Inside a robot joint, one part separates the motor from the greased reducer and carries the motor shaft's front bearing.

Heights run from the joint's seat, z = 0, toward the reducer.
- Motor housing: bore 50.06 mm, ending at z = 3 in a face 70 mm across.
- Eight M3 screws on a 64 mm circle, from 0°, clamp everything.
- Bearing 15 × 24 × 5 at z = 0 to 5. Its outer ring must slide under a 25 N wave washer, 0.8 mm high when fitted.
- Lip seal 15 × 21 × 3 at z = 6 to 9.
- Reducer's thin steel cup: its bolted rim, 55 mm inside, rests at z = 5 and needs centring. Inside the rim a flexing diaphragm begins at z = 7.5; the cup's bore is 33.4 mm. Neither may be touched.
- Peak torque through the clamped faces: 28 Nm.
- 300 a year.

Every fit lies on one axis, so this is a turned disc of 6061-T6, drilled and anodised.

A 50 mm spigot enters the motor housing. A 2 mm flange, from z = 3 to 5, is clamped between housing and reducer. The torque passes it by friction, 28 / (8 × 0.032) = 109 N at each screw.

The bearing bore is 24.02 mm, a sliding fit, and 5.8 mm deep: 5 mm for the bearing and 0.8 mm for the washer. Beyond it a 21 mm bore takes the seal, pressed in flush with the nose.

The reducer's rim is centred by a step of 54.96 mm, only 1.5 mm high. It ends at z = 6.5, which leaves the diaphragm 1 mm to flex. The nose round the seal is 30.4 mm across, so the cup has 1.5 mm of room all round. A taller step or a wider nose would use up that room.

The model, in CadQuery:

```python
"""Small bearing shield."""

import cadquery as cq

CLEAR = {2: 2.4, 2.5: 2.9, 3: 3.4, 4: 4.5, 5: 5.5, 6: 6.6, 8: 9}  # ISO 273 clearance holes
LEAD_IN = 0.5
EDGE = 0.3
SLIP = 0.04
PRESS = 0.02

d = 70  # over the reducer
flex_d = 35
stator_d = 50
mount_count = 8  # the reducer's bolt circle, as sold
pcd = d - 6
hat_r = d / 2 - 7.5  # where the flexspline's bolted rim ends and its diaphragm begins

HOUSING_FLANGE, SHIELD_TOP = 3, 5
HAT_PILOT = 1.5
CUP_WALL = 0.8
CUP_ROOM = 1.5
BEARING_D = 24
BEARING_W = 5
SLIDING_SEAT = BEARING_D + PRESS
WASHER_GAP = 0.8
SEAL_D = 21
SEAL_W = 3
SEAL_Z = 6

rim, pilot, nose = (d - SLIP) / 2, hat_r - SLIP / 2, flex_d / 2 - CUP_WALL - CUP_ROOM
step, top = SHIELD_TOP + HAT_PILOT, SEAL_Z + SEAL_W

# (radius, height)
profile = [
    (SLIDING_SEAT / 2, EDGE),
    (SLIDING_SEAT / 2 + EDGE, 0),
    (stator_d / 2 - LEAD_IN, 0),
    (stator_d / 2, LEAD_IN),
    (stator_d / 2, HOUSING_FLANGE),
    (rim, HOUSING_FLANGE),
    (rim, SHIELD_TOP),
    (pilot, SHIELD_TOP),
    (pilot, step - EDGE),
    (pilot - EDGE, step),
    (nose, step),
    (nose, top - LEAD_IN),
    (nose - LEAD_IN, top),
    (SEAL_D / 2 + EDGE, top),
    (SEAL_D / 2, top - EDGE),
    (SEAL_D / 2, BEARING_W + WASHER_GAP),
    (SLIDING_SEAT / 2, BEARING_W + WASHER_GAP),
]

part = cq.Workplane("XZ").polyline(profile).close().revolve(360, (0, 0, 0), (0, 1, 0))

mount_holes = (
    cq.Workplane("XY", origin=(0, 0, HOUSING_FLANGE))
    .polarArray(pcd / 2, 0, 360, mount_count)
    .circle(CLEAR[3] / 2)
    .extrude(SHIELD_TOP - HOUSING_FLANGE)
)

result = part.cut(mount_holes)
```
